Design the left half of a delivery robot's lower shell. It takes knocks from shoes, chairs and mops, and dealers must remove it sideways with the deck above in place. The other half meets it at y 0.

Datum: floor, x forward, y left.
- Deck edge above: x −225 to 265, half width 252. It waves from z 205 at the rear over 248 at x 90 to 228 at the front. Sit flush.
- Bumper: ahead of x 100, top at z 50, outer side at y 239. Cover its end.
- M4 screw points: floor plate underside z 46 at (−74, 211), its top z 51 at (170, 190), frame plate top z 200 at (−144, 170), (63, 170), (182, 170).
- Lidar slot: z 157.5 to 180.5, forward from x 122.
- Service opening, half of 110 × 56, at the rear, centred on z 156.
- Round side cover, 160 across: screws at (87, 244, 192), (45, 238, 120), (129, 238, 120).

Keep 20 above the floor. 3,000 a year.

A large curved shell that takes knocks is a job for moulded ABS, 3 mm thick. The mould opens sideways, the way the part comes off the robot, so the lugs inside are drafted toward the middle and the core draws out.

Five lugs reach the screw points. Four have 7.5 mm holes for steel sleeves and one a seat for an insert, so that metal and not plastic takes the clamping. These holes lie across the draw and are drilled after moulding.

At the centre seam, thin ribs reach about 9 mm behind the other half: five at the nose and three at the tail. They lie by turns above and below their partners, which locks the seam without a screw.

The top edge stays 0.6 under the deck and is rebated over 4 mm. To sit flush, the shell swells toward that edge at the nose and along the rear flanks. A plainer shell would reach only x 261 and y 250.3 there, and the deck, at 264.4 and 251.8, would stand out about 3.4 mm and 1.5 mm. The swelling makes up both, to within about 0.5 mm. The flanks swell only behind the round cover, which keeps its seat. Behind the bumper the lower edge is at z 41, with a tab down to z 26, the bumper's underside, behind the bumper's end; above the bumper it is at z 50.6. The shell's side is at y 227 to 232 there and would leave 7 to 12 mm of that end bare, so a ramp brings the tab's front edge out to y 239. The ramp is hollow, which keeps the wall about 3 mm thick, and it draws sideways with the rest. The other half's designer is asked for the same tab and the same swelling under the deck, or the centre seam would have a step of about 3 mm at the nose. The sprue sits behind the round cover, where its drilled hole is hidden.

The part in CadQuery (millimetres):

```python
"""Left skirt."""

import math
import cadquery as cq

WALL = 3  # moulded shells
SEAM = 0.6
DRAFT = 0.6  # degrees, on the lugs, the ribs and the lidar slot
SIDES = (1, -1)  # left, right
CLEAR = {3: 3.4, 4: 4.5, 5: 5.5, 6: 6.6}  # ISO 273 medium
FLOOR_Z, FLOOR_T = 46, 5
FLOOR_TOP = FLOOR_Z + FLOOR_T
FRAME_Z, FRAME_T = 195, 5
FRAME_TOP = FRAME_Z + FRAME_T
PANEL_X = -214
WIDEST_X, FULL_FRONT, FULL_REAR = 85, 3.3, 6.5
# z, front, rear, half width, and what the rear flanks add to it; the level at z 200 brings the top edge out to the deck
SKIRT_LEVELS = [(20, 226, -176, 226, 0), (80, 237, -211, 237, 0), (140, 248, -222, 245, 0), (200, 261, -224.8, 250, 1.4), (260, 263, -224, 251, 0)]
WAIST = [(-260, 204), (-150, 206), (-70, 213), (-10, 230), (40, 246), (90, 248), (150, 240), (210, 231), (290, 226)]  # seam between deck and skirt
SKIRT_Z = 41
SKIRT_SEAM, SKIRT_SEAM_W, SKIRT_STEP = (95, 210), 1, 4  # x, z of the seam that rises from behind the round cover; rebate under the deck's edge
SKIRT_TAB, TAB_HOLE = [(30, SKIRT_Z), (62, 26)], (80, 37)
SLOT_X, SLOT_Z, SLOT_H = 124, 169, 23  # lidar slot, drafted so that it is highest at the front
PORT_W, PORT_H, PORT_Z = 110, 56, 156  # opening for the service panel
LUG_W = 18
UNDER_LUGS, FLOOR_LUGS, FRAME_LUGS = [(-74, 211)], [(170, 190)], [(x, 170) for x in (-144, 63, 182)]
LUG_FLANGE = 14
LUG_HOLE = 7.5
LUG_INSERT = 4
SKIRT_LUGS = [(FLOOR_Z, -1, UNDER_LUGS, 10, WALL, LUG_HOLE), (FLOOR_TOP, 1, FLOOR_LUGS, 20, LUG_INSERT, 5), (FRAME_TOP, 1, FRAME_LUGS, 66, WALL, LUG_HOLE)]  # seat, its side, screws, way to the plate's edge, height, hole
FINGERS = [(1, 72), (1, 108), (1, 144), (1, 190), (1, 214), (-1, 70), (-1, 110), (-1, 192)]  # nose or tail, z: ribs that reach behind the other half
FINGER_T, FINGER_H, FINGER_L, FINGER_PLAY, FINGER_ROOT = 1.5, 5, 10, 0.3, 190
DECK_Z = 258
SPRUE_D = 12
DISC_AT = (87, 253, 146)
DISC_SEATS = [(87, 244, 192), (45, 238, 120), (129, 238, 120)]
BUMPER_X = 100
BUMPER_Z = 26
BUMPER_H = 24
BUMPER_SIDE, BUMPER_R = 239, 5  # its outer side, and the rounding of its upper edge


def tan(degrees):
    return math.tan(math.radians(degrees))


def plan(z, front, rear, half, flank, inset=0.0):
    """The base's outline at one level: two superellipses that meet where it is widest, with draft at the centre plane."""
    points, steps = [], [0]
    for k in range(25):
        c, s = math.cos(k * math.pi / 24), math.sin(k * math.pi / 24) * (k < 24)
        a, n = (front - WIDEST_X, FULL_FRONT) if c > 0 else (WIDEST_X - rear, FULL_REAR)
        r = (abs(c) ** n + s ** n) ** (-1 / n)
        normal = cq.Vector(math.copysign(abs(c) ** (n - 1), c) / a, s ** (n - 1) / half, 0).normalized()
        wide = half + flank * min(max(-(WIDEST_X + r * c * a) / 120, 0), 1)  # grows from x = 0 back, behind the round cover
        points.append(cq.Vector(WIDEST_X + r * c * (a - tan(1) * half * r * s), wide * r * s, z) - normal * inset)
        steps.append(steps[-1] + (1 if k < 11 else 1.2 if k < 13 else 1.4))
    return cq.Wire.assembleEdges([cq.Edge.makeSpline([cq.Vector(p.x, side * p.y, z) for p in points], parameters=steps[:-1]) for side in SIDES])


def under_waist(lift):
    return (
        cq.Workplane("XZ", origin=(0, 300, 0))
        .spline([(x, z + lift) for x, z in WAIST])
        .lineTo(WAIST[-1][0], -50)
        .lineTo(WAIST[0][0], -50)
        .close()
        .extrude(600)
    )


def skirt_body(inset=0.0):
    return cq.Solid.makeLoft([plan(*level, inset) for level in SKIRT_LEVELS])


def block(*sections):
    """A drafted block between upright rectangles (x, y, z of the centre, width, height)."""
    return cq.Solid.makeLoft([cq.Workplane("XZ", origin=s[:3]).rect(*s[3:]).val() for s in sections])


def bore(at, way, d, depth):
    return cq.Solid.makeCylinder(d / 2, depth, cq.Vector(at), cq.Vector(way))


def taper(at, way, d, depth, draft):
    """A boss or core pin that widens (or, with negative draft, narrows) from its start."""
    return cq.Solid.makeCone(d / 2, d / 2 + depth * tan(draft), depth, cq.Vector(at), cq.Vector(way))


def lidar_slot():
    draft = 300 * tan(DRAFT)
    start = cq.Sketch().rect(200, SLOT_H).vertices().fillet(5)
    end = cq.Sketch().rect(200 - 2 * draft, SLOT_H - 2 * draft).vertices().fillet(5 - draft)
    return (
        cq.Workplane("XZ", origin=(SLOT_X - 2 + 100, 0, SLOT_Z))
        .placeSketch(start, end.moved(cq.Location(cq.Vector(0, 0, -300))))
        .loft()
    )


def service_port():
    """The left half of the opening in the skirts' back."""
    y, z = PORT_W / 2, PORT_H / 2
    return (
        cq.Workplane("YZ", origin=(PANEL_X + 5, 0, PORT_Z))
        .polyline([(0, -z - y * tan(1)), (y, -z), (y, z), (0, z + y * tan(1))])
        .close()
        .extrude(-30)
        .edges("|X and >Y")
        .fillet(8)
    )


def tab_swell(inset=0.0):
    """The ramp that brings the tab's front edge out to the bumper's side; with an inset, the room in it."""
    low, top = BUMPER_Z - 4 - inset, BUMPER_Z + BUMPER_H - inset
    side = BUMPER_SIDE + SEAM / 3 - inset  # the ramp falls 1 in 3, and the tab ends one seam behind the bumper
    corners = [(200, low), (side, low), (side, top), (200, top + 2)]
    end = cq.Wire.makePolygon([cq.Vector(BUMPER_X, y, z) for y, z in corners], close=True)
    upper = cq.Workplane(obj=end).vertices(">Y").vertices(">Z").vals()
    face = cq.Face.makeFromWires(end.fillet2D(BUMPER_R - inset, upper))
    return cq.Solid.extrudeLinear(face, cq.Vector(-60, -20, 0))


inside = skirt_body(WALL)
within_wall = skirt_body(WALL / 3)


def skirt_shell():
    """What both halves share, drawn as the left one."""
    hem = BUMPER_Z + BUMPER_H + SEAM

    lugs = cq.Workplane()  # drafted toward the middle, so that the core draws out
    for z, way, points, to_edge, high, _ in SKIRT_LUGS:
        for x, y in points:
            sections = []
            for reach in (-LUG_W / 2, to_edge + 25):
                drop = (reach - to_edge) * tan(DRAFT)
                height = high + drop + (reach - LUG_FLANGE / 2) * tan(DRAFT)
                sections.append((x, y + reach, z + way * (height / 2 - drop), LUG_W + 2 * reach * tan(1), height))
            lugs = lugs.union(block(*sections))
    lugs = lugs.intersect(within_wall)

    seams = (
        under_waist(SEAM)
        .cut(under_waist(-SEAM - SKIRT_STEP))
        .union(
            cq.Workplane(origin=(SKIRT_SEAM[0], 0, SKIRT_SEAM[1]))
            .box(SKIRT_SEAM_W, 580, 36, centered=(True, True, False))
        )
        .cut(skirt_body(SEAM))
    )

    # lower edge, with the tab that ends the bumper
    side_view = (
        cq.Workplane("XZ", origin=(0, SEAM / 2, 0))
        .polyline([(-300, SKIRT_Z), *SKIRT_TAB, (BUMPER_X - SEAM, SKIRT_TAB[1][1]), (BUMPER_X - SEAM, hem), (300, hem), (300, DECK_Z), (-300, DECK_Z)])
        .close()
        .moveTo(*TAB_HOLE)
        .circle(3.5)
        .extrude(-300)
    )

    skirt = (
        cq.Workplane(obj=skirt_body())
        .union(tab_swell())
        .cut(inside)
        .cut(tab_swell(WALL))
        .cut(seams)
        .intersect(side_view)
        .intersect(under_waist(-SEAM))
        .union(lugs)
    )
    for x, y, z in DISC_SEATS:
        skirt = skirt.union(cq.Workplane(obj=taper((x, y - WALL, z), (0, 1, 0), 13, 16, 3)).intersect(within_wall))
    for x, y, z in DISC_SEATS:
        skirt = skirt.cut(taper((x, y, z), (0, 1, 0), 8, 20, 3))
        skirt = skirt.cut(bore((x, y + 1, z), (0, -1, 0), CLEAR[3], 10))
    skirt = skirt.cut(bore(DISC_AT, (0, -1, 0), SPRUE_D, 20))  # the sprue is drilled out behind the round cover
    return skirt.cut(lidar_slot()).cut(service_port())


hand = 1

skirt = skirt_shell()
for k, (end, level) in enumerate(FINGERS):
    z = level + hand * (-1) ** k * (FINGER_T + FINGER_PLAY) / 2
    ray = cq.Edge.makeLine(cq.Vector(0, FINGER_L, z - FINGER_T / 2), cq.Vector(end * 400, FINGER_L, z - FINGER_T / 2))
    wall = max(end * v.X for v in ray.intersect(inside).Vertices())

    widen = 2 * FINGER_ROOT * tan(DRAFT)
    root = block(
        (end * wall, SEAM / 2, z, 2 * FINGER_H, FINGER_T),
        (end * wall, SEAM / 2 + FINGER_ROOT, z, 2 * FINGER_H + widen, FINGER_T + widen),
    )
    skirt = skirt.union(cq.Workplane(obj=root).intersect(within_wall))

    narrow = 2 * FINGER_L * tan(1)
    width = FINGER_H - FINGER_PLAY
    x = end * (wall - FINGER_H + width / 2)
    skirt = skirt.union(
        block(
            (x, SEAM / 2, z, width, FINGER_T),
            (x, SEAM / 2 - FINGER_L, z, width - narrow, FINGER_T - narrow),
        )
    )

for z, way, points, _, high, hole in SKIRT_LUGS:
    for x, y in points:
        skirt = skirt.cut(bore((x, y, z - way), (0, 0, way), hole, high + 2))

result = skirt
```
